This link carries a robot's wrist and houses its tilt drive. Datum: roll axis x, measured from the elbow; y left.

1. Rear: a hollow shaft's flange, 94 mm, front face at x 168, twelve M5 on 82.5.
2. Tilt axis, along y, at x 615. The wrist is 84 mm wide, with a boss to y 49. At the ends of its swing it reaches 94 mm behind the axis, and its tool flange 96 mm, about 41 mm above or below.
3. Its bearings: 58 × 7 from y −57.5 inward; 47 × 7 from y 62 inward, with a 0.5 mm shim. A 50 × 4 shaft seal stands inward of the first, against a shoulder at y −45.5.
4. Gears between y −59 and −70: 25 mm at x 480, 89 mm at x 534.4, 78 mm at x 615.
5. Gearbox with motor, 157 mm long and up to 60 mm high, seated at y −28 on four M4, 17 mm apart along x and 38 mm in height, output at x 480. It must be replaceable.
6. Cables pass from the shaft to the left side. There a cable cassette, 51 mm across on the tilt axis, is held by two M3 at x 582, y 60.5, 19 mm above and below the roll axis; two air tubes leave downward by an 11 mm hole at x 548, y 69.5.
7. Load: 59 N at x 765. Every kilogram loads the elbow and shoulder.
8. 500 a year.

Mass decides for aluminium, and the inside decides for a cored sand casting: a tube, a motor room, a fork and gear pockets in one piece of A356.

The tube is 100 mm outside with a 7 mm wall. The payload bends it at the flange with 59 × 0.597 = 35 N m, which is under 1 MPa in the plain tube. Stiffness and a castable wall set its size, not strength.

The fork's slot runs from y −44 to 51 and ends at x 518, 3 mm clear of the swinging wrist; above and below it falls back for the tool flange. An opening of 125 × 70 mm in the left side lets gearbox and motor tilt out as one.

On the right, overlapping pockets 14 mm deep hold the three gears under one flat face. The idler's and pinion's seats are bored 0.2 mm off the gear centres, for eccentric mounts that take out the play. Outer walls taper by 1.1° from y = 0, and the side faces have 2.5 mm of stock.

The part in build123d (millimetres):

```python
"""Forearm. J5 is the tilt axis."""

import math
from functools import cache
from build123d import *

SHOULDER = (150, 450)  # the shoulder's axis, forward of the robot's upright axis and above its foot
ARM_LENGTH = 600
ELBOW_OFFSET = 100
FOREARM_LENGTH = 615
DRAFT = 1.1  # on the casting's outer walls
STOCK = 2.5  # on cast faces that are machined
LEAD_IN = 0.5
SEAL_LEAD = (1, 30)
PITCH = {3: 0.5, 4: 0.7, 5: 0.8, 6: 1, 8: 1.25, 10: 1.5, 12: 1.75, 16: 2, 20: 2.5}
TAP_DRILL = {3: 2.5, 4: 3.3, 5: 4.2, 6: 5, 8: 6.8, 10: 8.5, 12: 10.2, 16: 14, 20: 17.5}
CLEARANCE = {3: 3.4, 4: 4.5, 5: 5.5, 6: 6.6, 8: 9, 10: 11, 12: 13.5, 16: 17.5, 20: 22}
COUNTERBORE = {3: 6.5, 4: 8, 5: 9.5, 6: 11, 8: 14, 10: 18, 12: 20, 16: 26}


def polar(radius, angle, centre=(0, 0)):
    return (centre[0] + radius * math.cos(math.radians(angle)), centre[1] + radius * math.sin(math.radians(angle)))


def bolt_circle(diameter, count, first=0, centre=(0, 0)):
    return [polar(diameter / 2, first + 360 * k / count, centre) for k in range(count)]


def corners(u, v, centre=(0, 0)):
    return [(centre[0] + a * u, centre[1] + b * v) for a, b in ((1, 1), (-1, 1), (-1, -1), (1, -1))]


def narrowed(length):
    """What the draft takes off a wall over that length."""
    return length * math.tan(math.radians(DRAFT))


def both_sides(points):
    """A closed outline from the half that lies above its first axis."""
    return [*points, *((p[0], -p[1], *p[2:]) for p in reversed(points) if p[1])]


POST_DEPTH = 19.05
POST_HEIGHT = 60
J5_GEAR_BEARING = (45, 58, 7)
J5_CABLE_BEARING = (35, 47, 7)
J5_SEAL = (40, 50, 4)
J5_SHIM = (41, 47, 0.5)  # picked at assembly to take out the end play, so that both outer rings of J5 lie on their shoulders


def sliding(bearing):
    return bearing[1] + 0.01  # H7, where the bearing comes in on its shaft


def behind(seal):
    return seal[1] - 4  # the bore of the shoulder that a seal is pressed against, from the side of the grease


RIM, RIM_LOW, RIM_TOP = 282, 277, 286
BARREL = 203
ARM_PARTING = 130
UPPER_HUB = 140
ARM_PAD_FACE = 60
ELBOW_PARTING = 40
ELBOW_HUB = 152
COVER_FRONT = 154


def centre_distance(a, b):
    return a["module"] * (a["teeth"] + b["teeth"]) / 2


SPINDLE_FLANGE = 94
ROOT, ROOT_RECESS, ROOT_BORE, ROOT_HOLES = 155, 13, 73, bolt_circle(82.5, 12, 15)
TUBE, TUBE_WALL, TUBE_END = 100, 7, 470
GEAR_CHEEK = both_sides([(393, 40), (464, 53), (590, 53), (637, 45), (657, 34, 12), (662, 22, 12)])
CABLE_CHEEK, CABLE_NOSE = both_sides([(352, 45.5), (497, 45.5), (FOREARM_LENGTH, 36)]), 72
GEAR_FACE = -71.5
CABLE_FACE = 77.5
WEDGE, WEDGE_HEIGHT = (319, -35), 74
CABLE_CHAMFER = ((352, 64), (384, 82))
BRIDGE_SPAN, BRIDGE_WIDTH = (464, 530), 42
SLOT_END, SLOT_SIDES, SLOT_CORNER = 518, (-44, 51), 10
MOTOR_ROOM, GEARBOX_FACE = both_sides([(386, 35, 8), (511, 35, 8)]), -28  # motor and gearbox tilt out through it as one
CABLE_POCKET, CABLE_FLOOR = both_sides([(490, 34), (FOREARM_LENGTH, 26.5)]), 62
GEAR_FLOOR = -57.5
J5_SEAL_LEVEL = -45.5
AIR_OUTLET = (548, 69.5)
AIR_SEAT = -39
AIR_WAY = 11
CASSETTE_SEAT = 60.5
CASSETTE_SCREWS = [(582, z) for z in (-19, 19)]
GEAR_COVER_SCREWS = both_sides([(404, 28), (470, 43), (580, 44), (651, 27.5)])
CABLE_COVER_SCREWS = both_sides([(392, 39.5), (492, 39.5), (570, 34), (FOREARM_LENGTH + 22, 21.5)])
J5_PINION = dict(module=1.25, teeth=18, start=0, end=11, shift=0)
IDLER = dict(module=1.25, teeth=69, start=0, end=10, shift=0)
J5_WHEEL = dict(module=1.25, teeth=60, start=0, end=10, shift=0)
J5_AXIS = (FOREARM_LENGTH, 0)
IDLER_AXIS = (FOREARM_LENGTH - centre_distance(IDLER, J5_WHEEL), 0)
J5_PINION_AXIS = (IDLER_AXIS[0] - centre_distance(IDLER, J5_PINION), 0)
GEARBOX_HOLES = corners(8.5, 19)
GEARBOX_SUNK = 4.5
GEARBOX_SEAT = 50
GEARBOX_CLEARANCE = 4.8
ECCENTRIC, IDLER_SEAT, IDLER_SEAT_DEPTH, SLEEVE_SEAT = 0.2, 20, 4, 30
IDLER_HOLE, SLEEVE_HOLE = (IDLER_AXIS[0], ECCENTRIC), (J5_PINION_AXIS[0] + ECCENTRIC, 0)
SLEEVE_SCREW, SLEEVE_SCREW_SUNK = (SLEEVE_HOLE[0], -39), 26  # from below
J5_GREASE = [("+Z", (J5_PINION_AXIS[0], -64.5), 28), ("-Z", (555, -64.5), 14)]  # side, place and length of the holes
GEAR_POCKETS = [(J5_PINION_AXIS, 54), (IDLER_AXIS, 93), (J5_AXIS, 81)]
WRIST_WIDTH = 84
WRIST_FRONT = 38
PLATE_FRONT = 51
RETAINER = 72
RETAINER_THICKNESS = 3.5
FLANGE = 60
SKETCH_SIDE = {"X": "+X", "Y": "-Y", "Z": "+Z"}


def direction(way):
    return Vector(*((1 if way[0] == "+" else -1) * (axis == way[1]) for axis in "XYZ"))


def position(axis, level, at):
    return Vector(*at[:"XYZ".index(axis)], level, *at["XYZ".index(axis):2])


def spot(way, level, at=(0, 0)):
    """A place whose z points out of a face that looks that way."""
    return Location(Plane(position(way[1], level, at), x_dir=(0, 1, 0) if way[1] == "X" else (1, 0, 0), z_dir=direction(way)))


def spots(way, level, points):
    return [spot(way, level, at) for at in points]


def outline(points):
    """A polygon; a third number rounds its corner."""
    with BuildSketch() as sketch:
        with BuildLine():
            Polyline(*(p[:2] for p in points), close=True)
        make_face()
        for p in points:
            if len(p) > 2:
                fillet(sketch.vertices().sort_by_distance((*p[:2], 0))[0], p[2])
    return sketch.face()


def disc(diameter, at=(0, 0)):
    with BuildSketch() as sketch:
        with Locations(at):
            Circle(diameter / 2)
    return sketch.face()


def rectangle(width, height, at=(0, 0), radius=0, bevel=0):
    with BuildSketch() as sketch:
        with Locations(at):
            Rectangle(width, height)
        if radius:
            fillet(sketch.vertices(), radius)
        if bevel:
            chamfer(sketch.vertices(), bevel)
    return sketch.face()


def merged(*faces, within=None):
    with BuildSketch() as sketch:
        for face in faces:
            add(face)
        if within:
            add(within, mode=Mode.INTERSECT)
    return sketch.face()


def pad(face, axis, start, end, draft=0, mode=Mode.ADD):
    """Extrudes a sketch from one level to another; with draft it narrows on the way."""
    placed = face.moved(spot(SKETCH_SIDE[axis], start))
    towards = direction("+" + axis) * math.copysign(1, end - start)
    extrude(placed if placed.normal_at().dot(towards) > 0 else -placed, amount=abs(end - start), taper=draft, mode=mode)


def pocket(face, axis, start, end, draft=0):
    pad(face, axis, start, end, draft, Mode.SUBTRACT)


def cut(tool, places):
    with Locations(*places):
        add(tool, mode=Mode.SUBTRACT)


def turned(profile):
    """A solid about z from its half section of (diameter, z) corners; a third number chamfers its corner, at 45 degrees to the axis or at a fourth."""
    with BuildPart() as part:
        with BuildSketch(Plane.XZ):
            with BuildLine():
                Polyline(*((d / 2, z) for d, z in chamfered(profile)), close=True)
            make_face()
        revolve(axis=Axis.Z)
    return part.part


def chamfered(profile):
    points = []
    for before, p, after in zip(profile[-1:] + profile[:-1], profile, profile[1:] + profile[:1]):
        for q in (before, after) if len(p) > 2 else ():
            leg = p[2] / math.tan(math.radians(p[3])) if len(p) > 3 and q[0] == p[0] else p[2]
            share = leg / math.hypot((q[0] - p[0]) / 2, q[1] - p[1])
            points.append((p[0] + (q[0] - p[0]) * share, p[1] + (q[1] - p[1]) * share))
        points += [p] * (len(p) == 2)
    return points


def drill_point(diameter, depth):
    return [(diameter, -depth), (0, -depth - diameter / 2 / math.tan(math.radians(59)))]


def tapped(size, depth):
    """A blind thread, drilled three pitches deeper."""
    return turned([(0, 0), (size, 0), (size, -depth), (TAP_DRILL[size], -depth), *drill_point(TAP_DRILL[size], depth + 3 * PITCH[size])])


def through(diameter, length):
    return turned([(0, 0), (diameter, 0), (diameter, -length), (0, -length)])


def counterbored(size, length, sunk, hole=None):
    hole = hole or CLEARANCE[size]
    return turned([(0, 0), (COUNTERBORE[size], 0), (COUNTERBORE[size], -sunk), (hole, -sunk), (hole, -length), (0, -length)])


def seat(diameter, depth):
    """A bore with a lead-in and a flat floor."""
    return turned([(0, 0), (diameter + 2 * LEAD_IN, 0), (diameter, -LEAD_IN), (diameter, -depth), (0, -depth)])


def seal_seat(diameter, depth, lead=SEAL_LEAD, boss=0):
    """A bore with the flatter lead-in that rubber needs; a boss may stay in its middle."""
    length, angle = lead
    return turned([(boss, 0), (diameter + 2 * length * math.tan(math.radians(angle)), 0), (diameter, -length), (diameter, -depth), (boss, -depth)])


ZERO_DOT = (2, 0.6)
ZERO_MARKS = {
    "Stop post": [("+Z", POST_DEPTH, (0, POST_HEIGHT - 4))],
    "Turret": [("-X", -RIM / 2, (0, (RIM_LOW + RIM_TOP) / 2)), ("+Z", SHOULDER[1] + (BARREL + 1) / 2 - narrowed(48), (SHOULDER[0], 48))],
    "Lower arm": [("-Y", ARM_PAD_FACE, (0, 113)), ("-X", narrowed(ARM_PARTING - 108) - UPPER_HUB / 2, (108, ARM_LENGTH))],
    "Elbow housing": [("-X", narrowed(62 - ELBOW_PARTING) - ELBOW_HUB / 2, (62, 0))],
    "Gear cover": [("+X", COVER_FRONT, (0, ELBOW_OFFSET + TUBE / 2 + 5))],
    "Forearm": [("+Z", TUBE / 2, (ROOT + 15, 0)), ("+X", FOREARM_LENGTH + CABLE_NOSE / 2 - narrowed(56), (56, 0))],
    "Motor plate": [("+X", WRIST_WIDTH / 2, (0, (WRIST_FRONT + PLATE_FRONT) / 2))],
    "Bearing retainer": [("+Z", RETAINER_THICKNESS, (0, RETAINER / 2 - 3))],
    "Tool flange": [("+Y", FLANGE / 2, (0, -4))],
}


def cut_zero_marks(name):
    cut(turned([(0, 1), (ZERO_DOT[0], 1), *drill_point(*ZERO_DOT)]), [spot(*mark) for mark in ZERO_MARKS[name]])


def shifted(points, by):
    return [(u + by[0], v + by[1]) for u, v in points]


def cable_cheek():
    return merged(outline(CABLE_CHEEK), disc(CABLE_NOSE, J5_AXIS))


def gear_pocket():
    return merged(*(disc(diameter, at) for at, diameter in GEAR_POCKETS))


def cable_pocket():
    return merged(outline(CABLE_POCKET), disc(2 * CABLE_POCKET[1][1], J5_AXIS))


ROOT_STOCK = ROOT - STOCK - narrowed(TUBE / 2)
J5_SHIM_LEVEL, J5_SEAL_MOUTH = CABLE_FLOOR - J5_CABLE_BEARING[2] - J5_SHIM[2], GEAR_FLOOR + J5_GEAR_BEARING[2]


@cache
def forearm_skin():
    """The casting's outside, with its machining stock; it is drawn along J5, both ways from y = 0."""
    start, (chamfer_low, chamfer_high) = GEAR_CHEEK[0][0], CABLE_CHAMFER
    with BuildPart() as skin:
        pad(cable_cheek(), "Y", 0, CABLE_FACE + STOCK, DRAFT)
        pocket(outline([(chamfer_low[0] - 8, chamfer_low[1] - 4.5), chamfer_high, (chamfer_low[0] - 8, chamfer_high[1])]), "Z", -TUBE, TUBE)
        pad(outline(GEAR_CHEEK), "Y", 0, GEAR_FACE - STOCK, DRAFT)
        pad(merged(outline(GEAR_CHEEK), within=rectangle(BRIDGE_SPAN[1] - BRIDGE_SPAN[0], 200, (sum(BRIDGE_SPAN) / 2, 0))), "Y", 0, BRIDGE_WIDTH, DRAFT)
        with BuildPart():
            pad(outline([(WEDGE[0], 0), WEDGE, (start, GEAR_FACE - STOCK), (start + 5, GEAR_FACE - STOCK), (start + 5, 0)]), "Z", -TUBE, TUBE)
            pad(rectangle(1000, WEDGE_HEIGHT), "Y", 0, GEAR_FACE - STOCK, DRAFT, Mode.INTERSECT)
        with BuildPart():
            pad(disc(TUBE), "X", ROOT_STOCK, TUBE_END)
            pad(outline([(ROOT_STOCK, 0), (ROOT - STOCK + narrowed(2), TUBE / 2 + 2), (TUBE_END, TUBE), (TUBE_END, -TUBE), (ROOT - STOCK + narrowed(2), -TUBE / 2 - 2)]), "Z", -TUBE, TUBE, mode=Mode.INTERSECT)
        for at, diameter in GEAR_POCKETS[1:]:
            pocket(disc(diameter - 12, at), "Y", GEAR_FACE - STOCK, GEAR_FLOOR - STOCK, 2)
    return skin.part


@cache
def fork_slot():
    right, left = SLOT_SIDES
    with BuildPart() as gap:
        pad(outline([(SLOT_END, right, SLOT_CORNER), (700, right), (700, left), (SLOT_END, left, SLOT_CORNER)]), "Z", -70, 70)
        # The slot's end falls back above and below, where the flange swings
        for side in (1, -1):
            pad(outline([(SLOT_END + 1, 36 * side), (SLOT_END - 21, 58 * side), (SLOT_END + 1, 58 * side)]), "Y", right + SLOT_CORNER, BRIDGE_WIDTH - 8)
    return gap.part


@cache
def forearm_room():
    inside, rough = TUBE - 2 * TUBE_WALL, ROOT_BORE - 2 * STOCK
    with BuildPart() as room:
        with Locations(spot("+X", 0)):
            add(turned([(0, ROOT_STOCK), (rough, ROOT_STOCK), (rough, ROOT + 30), (inside, ROOT + 50), (inside, 385), (ROOT_BORE + 2, 400), (ROOT_BORE + 2, 444), (0, 444)]))
        with BuildPart() as bay:
            pad(outline(MOTOR_ROOM), "Y", GEARBOX_FACE - 2, CABLE_FACE + STOCK)
            fillet(bay.edges().group_by(Axis.Y)[0], 3)
        pocket(disc(GEARBOX_SEAT - 2, J5_PINION_AXIS), "Y", GEARBOX_FACE - 3, GEARBOX_FACE + STOCK)
        pad(outline(both_sides([(400, 28, 8), (442, 34, 8)])), "Y", GEAR_FACE + 12, 0)
        pad(cable_pocket(), "Y", CABLE_FLOOR, CABLE_FACE + STOCK)
        pad(outline(both_sides([(360, 30, 6), (410, 30)])), "Y", 0, 56)
    return room.part


def cheek_spot(way, at):
    """A place on the drafted top or underside of the gear cheek."""
    return spot(way, direction(way).Z * (GEAR_CHEEK[1][1] - narrowed(-at[1])), at)


with BuildPart() as forearm:
    add(forearm_skin())
    add([forearm_room(), fork_slot()], mode=Mode.SUBTRACT)
    all_over = rectangle(400, 200, (500, 0))
    # The root, which takes the spindle's flange
    pocket(disc(2 * TUBE), "X", ROOT, ROOT_STOCK)
    cut(seat(SPINDLE_FLANGE, ROOT_RECESS), [spot("-X", ROOT)])
    pocket(disc(ROOT_BORE), "X", ROOT, ROOT + 40)
    cut(tapped(5, 13), spots("-X", ROOT + ROOT_RECESS, ROOT_HOLES))
    # The gear side
    pocket(all_over, "Y", GEAR_FACE, GEAR_FACE - STOCK)
    pocket(gear_pocket(), "Y", GEAR_FLOOR, GEAR_FACE)
    cut(seat(sliding(J5_GEAR_BEARING), J5_GEAR_BEARING[2]), [spot("-Y", GEAR_FLOOR, J5_AXIS)])
    cut(seal_seat(J5_SEAL[1], J5_SEAL_LEVEL - J5_SEAL_MOUTH), [spot("-Y", J5_SEAL_MOUTH, J5_AXIS)])
    pocket(disc(behind(J5_SEAL), J5_AXIS), "Y", GEAR_FLOOR, 0)
    cut(seat(IDLER_SEAT, IDLER_SEAT_DEPTH), [spot("-Y", GEAR_FLOOR, IDLER_HOLE)])
    cut(through(6, 20), [spot("-Y", GEAR_FLOOR, IDLER_HOLE)])
    cut(seat(SLEEVE_SEAT, 40), [spot("-Y", GEAR_FLOOR, SLEEVE_HOLE)])
    cut(turned([(0, 1), (CLEARANCE[6], 1), *drill_point(CLEARANCE[6], SLEEVE_SCREW_SUNK)]), [cheek_spot("-Z", SLEEVE_SCREW)])
    cut(through(6, GEAR_CHEEK[1][1] - SLEEVE_SEAT / 2 + 1), [cheek_spot("-Z", SLEEVE_SCREW)])
    for way, at, length in J5_GREASE:
        cut(Pos(0, 0, 1) * through(6, length + 1), [cheek_spot(way, at)])
    cut(counterbored(4, 40, GEARBOX_SUNK, GEARBOX_CLEARANCE), spots("-Y", GEAR_FLOOR, shifted(GEARBOX_HOLES, SLEEVE_HOLE)))
    cut(tapped(3, 7), spots("-Y", GEAR_FACE, GEAR_COVER_SCREWS))
    # The cable side
    pocket(all_over, "Y", CABLE_FACE, CABLE_FACE + STOCK)
    pocket(disc(GEARBOX_SEAT, J5_PINION_AXIS), "Y", GEARBOX_FACE, 0)
    cut(seat(sliding(J5_CABLE_BEARING), CABLE_FLOOR - J5_SHIM_LEVEL), [spot("+Y", CABLE_FLOOR, J5_AXIS)])
    pocket(disc(J5_CABLE_BEARING[1] - 4, J5_AXIS), "Y", CABLE_FLOOR, 0)
    cut(tapped(3, 7), spots("+Y", CABLE_FACE, CABLE_COVER_SCREWS))
    for at in CASSETTE_SCREWS:
        pocket(disc(12, at), "Y", CASSETTE_SEAT, CABLE_FLOOR)
    cut(tapped(3, 6), spots("+Y", CASSETTE_SEAT, CASSETTE_SCREWS))
    pocket(disc(AIR_WAY + 2, AIR_OUTLET), "Z", AIR_SEAT, -TUBE / 2)
    cut(through(AIR_WAY, 12), [spot("-Z", AIR_SEAT, AIR_OUTLET)])
    cut_zero_marks("Forearm")

result = forearm.part
```
